Two of these, one at each end, keep a 15.8 kg battery in place on the steel floor plate of an indoor serving robot, which may be laid on its back for repair with the battery still in. The battery is 224 mm wide, 150 long and 178 high, stands 12 mm above the plate and needs 1 mm of play at each end; it slides in from the rear, where its terminals stand 8 mm high, 70 mm to each side of the centreline and 20 mm in from the edge, and a 10 mm foam pad, squeezed by 2.5 mm, is to press on its top at that end only. With 200 robots a year, 400 pieces are needed, all alike.

One Z-shaped piece does for both ends: a foot on the plate, an upright beside the battery and a lip over it. It is laser-cut from 3 mm S235 and folded twice.

The lip's underside is 197.5 mm above the plate, 7.5 above the battery. That is the squeezed pad's thickness at the rear, and free clearance in front, where the battery slides in under it. The lip reaches 24 mm in, and at 72 mm wide it passes well between the terminals.

The foot points away from the battery, so its two M6 screws can be reached from above. With the robot on its back, 155 N bear on the rear upright about 101 mm up, or 15.7 N m. Across the foot at its two 6.6 mm holes that gives about 180 MPa, under the steel's 235.

The part in CadQuery (millimetres):

```python
"""Battery clamp."""

import cadquery as cq

CLEAR = {3: 3.4, 4: 4.5, 5: 5.5, 6: 6.6, 8: 9}  # clearance holes, ISO 273 medium
BATTERY_H = 178
SKID_H = 12
PAD_T = 10
PAD_SQUEEZE = 2.5
CLAMP_W, CLAMP_T, CLAMP_LIP, CLAMP_FOOT = 72, 3, 24, 25  # the front clamp stays; the rear one is unscrewed to let the battery in and out
CLAMP_H = SKID_H + BATTERY_H + PAD_T - PAD_SQUEEZE
CLAMP_HOLES = [(x, 16) for x in (-22, 22)]

# the inner radius of the folds is one thickness
outer = 2 * CLAMP_T

clamp = (
    cq.Workplane("YZ")
    .moveTo(CLAMP_FOOT, 0)
    .lineTo(outer, 0)
    .tangentArcPoint((0, outer), relative=False)
    .lineTo(0, CLAMP_H - CLAMP_T)
    .tangentArcPoint((-CLAMP_T, CLAMP_H), relative=False)
    .lineTo(-CLAMP_LIP, CLAMP_H)
    .lineTo(-CLAMP_LIP, CLAMP_H + CLAMP_T)
    .lineTo(-CLAMP_T, CLAMP_H + CLAMP_T)
    .tangentArcPoint((CLAMP_T, CLAMP_H - CLAMP_T), relative=False)
    .lineTo(CLAMP_T, outer)
    .tangentArcPoint((outer, CLAMP_T), relative=False)
    .lineTo(CLAMP_FOOT, CLAMP_T)
    .close()
    .extrude(CLAMP_W / 2, both=True)
)
holes = cq.Workplane("XY").pushPoints(CLAMP_HOLES).circle(CLEAR[6] / 2).extrude(CLAMP_T)

result = clamp.cut(holes)
```
